A breaker's spring mechanism hangs between two side plates; this is the left one. x is from the middle, y toward the line end, z from the panel.
- Inner face at x −16.2
- Four 3 mm pin tenons are riveted in at (y, z) 11.6, 50; 10.9, 60; −26, 50; and −4.3, 47
- M3 screws come from behind at x −13, y −26 and 16.5, through seats at z 40; the first is 8.2 mm wide
- It caps a 12 mm crossbar journal at −11, 30
- It carries a 7 mm trip shaft at −42, 40, laid in from the front
- It stops the handle: a 5.6 mm pin head swings about −4.3, 47, from 4.5, 75.7 through 30.2° toward −y. 150 N on the handle's end gives 150 x 65.2 / 30 / 2 = 163 N a plate
- Room: x to −19, y −49 to 21, z 32.5 to 83
- 100,000 a year

Pivots, bearings and handle stops all have to keep their places relative to each other. I put them in one blank of 2 mm DC01, made in a progressive die and zinc plated. The riveted pins don't turn in it, so plain steel will do.

Only 0.8 mm is free outside the plate, so its two feet turn inward. They are 8 mm wide and tapped M3, because the screws come from behind. Beside them the plate ends 1 mm above the bends, which therefore need no relief cuts.

The trip shaft drops into an open slot 7.2 mm wide with a round bottom. Over the crossbar, an arc of 6.3 mm radius leaves 0.3 mm, so it caps the journal without gripping it.

The handle's stops are two edges, cut radially to its pivot so that the pin head meets them squarely. The ON stop's post is 9.3 mm wide at its root: 163 x 3.5 / 28.7 = 20 MPa.

The model, in build123d:

```python
"""Left frame."""

from math import atan2, copysign, cos, degrees, dist, radians, sin
from build123d import *

WIDTH = 107
DRAFT = 1
SIDES = (-1, 1)
BEND_R = 1
FRAME_T = 2
TENON_D = 3
PIVOT_PLAY = 0.1
CROSSBAR = (-11, 30)
CRADLE, STOP, ANCHOR, LATCH = (11.6, 50), (10.9, 60), (4.5, 75.7), (-26, 50)
YOKE = (-4.3, 47)  # the handle's pivot
CROSSBAR_R = 6
FRAME_X = 16.2
ANCHOR_HEAD = (5.6, 1.6)
FOOT_X, FOOT_YS, FOOT_Z, FOOT_W = 13, (-26, 16.5), 40, 8
RESET = 30.2
TRIP_BAR = (-42, 40)
TRIP_BAR_R = 3.5


def polar(start, length, angle):
    return (start[0] + length * cos(radians(angle)), start[1] + length * sin(radians(angle)))


def heading(start, end):
    return degrees(atan2(end[1] - start[1], end[0] - start[0]))


def turned(point, centre, angle):
    return polar(centre, dist(centre, point), heading(centre, point) + angle)


def outline(corners, radius=0):
    """A polygon; a corner's third number is its own radius."""
    with BuildSketch(mode=Mode.PRIVATE) as sketch:
        points = [c[:2] for c in corners]
        area = sum(a[0] * b[1] - a[1] * b[0] for a, b in zip(points, points[1:] + points[:1]))
        Polygon(*(points if area > 0 else points[::-1]), align=None)
        for x, y, r, *_ in [(*c, radius) for c in corners]:
            if r:
                fillet(sketch.vertices().sort_by_distance((x, y, 0))[0], r)
    return sketch.sketch


def strip(points, thickness, radius):
    """The section of a bent strip, from its middle line and inside radius."""
    with BuildSketch(mode=Mode.PRIVATE) as sketch:
        with BuildLine(mode=Mode.PRIVATE) as middle:
            FilletPolyline(*points, radius=radius + thickness / 2)
        across = [polar(points[0], s * thickness / 2, heading(*points[:2]) + 90) for s in SIDES]
        add(Shell.sweep(Edge.make_line(*across), middle.wire()).faces())
    return sketch.sketch


def cored(places, diameter, start, end, mode=Mode.SUBTRACT, draft=DRAFT):
    """Round holes or bosses that narrow from the level start to the level end."""
    with BuildSketch(Plane.XY.offset(start), mode=Mode.PRIVATE) as sketch:
        with Locations(*places):
            Circle(diameter / 2)
    taper(sketch.sketch, end - start, mode, draft)


def taper(sketch, height, mode=Mode.ADD, angle=DRAFT):
    """Extrudes a level sketch up or down, with draft."""
    with BuildPart(mode=Mode.PRIVATE) as prisms:
        extrude(sketch, height, dir=(0, 0, 1))
    neutral = Plane.XY.offset(sketch.vertices()[0].Z)
    add([prism.draft(prism.faces().filter_by(lambda f: abs(f.normal_at().Z) < 0.5), neutral, copysign(angle, height))
         for prism in prisms.solids()] if angle else prisms.part, mode=mode)


def cross_holes(*holes):
    """Holes along x: (centre, diameter)."""
    for centre, diameter in holes:
        with Locations((0, *centre)):
            Cylinder(diameter / 2, WIDTH, rotation=(0, 90, 0), mode=Mode.SUBTRACT)


side = -1

x, head, bend = side * (FRAME_X + FRAME_T / 2), ANCHOR_HEAD[0] / 2, FOOT_Z + 2 * FRAME_T
(y, z), r, foot = TRIP_BAR, TRIP_BAR_R + PIVOT_PLAY, FOOT_Z + FRAME_T / 2
front = FOOT_YS[1] + FOOT_W / 2

def stop_edge(angle, way):
    centre = turned(ANCHOR, YOKE, angle)
    radial = heading(YOKE, centre)
    return [polar(polar(centre, head, radial + 90 * way), way * reach, radial) for reach in (-3.5, 3.5)]

with BuildPart() as frame:
    with BuildSketch(Plane.YZ.offset(x)):
        add(outline([(y - r - 3, z + 3), (y - r - 3, z - 6.5, 4), (-33, z - 6.5, 3), (-33, bend), (-18, bend), (-18, 34),
                     (-4, 34), (0, bend, 2), (front, bend, 0), (front, 60, 5), (13, 77), *stop_edge(0, -1),
                     (-3, 71.5, 10), *stop_edge(RESET, 1), (-20, 77), (-31, 54, 4), (y + r, z + 7), (y + r, z, 0),
                     (y - r, z, 0), (y - r, z + 3)], 1))
        for centre, radius in ((CROSSBAR, CROSSBAR_R + 0.3), (TRIP_BAR, r)):  # cap of the one, seat of the other
            with Locations(centre):
                Circle(radius, mode=Mode.SUBTRACT)
    extrude(amount=FRAME_T / 2, both=True)
    with BuildSketch(*[Plane.XZ.offset(-place) for place in FOOT_YS]):
        add(strip([(x, bend), (x, foot), (side * (FOOT_X - 3.5), foot)], FRAME_T, BEND_R))
    extrude(amount=FOOT_W / 2, both=True)
    cross_holes(*[(p, TENON_D + 0.1) for p in (CRADLE, STOP, LATCH, YOKE)])
    cored([(side * FOOT_X, place) for place in FOOT_YS], 3, FOOT_Z, FOOT_Z + FRAME_T, draft=0)  # M3

result = frame.part
```
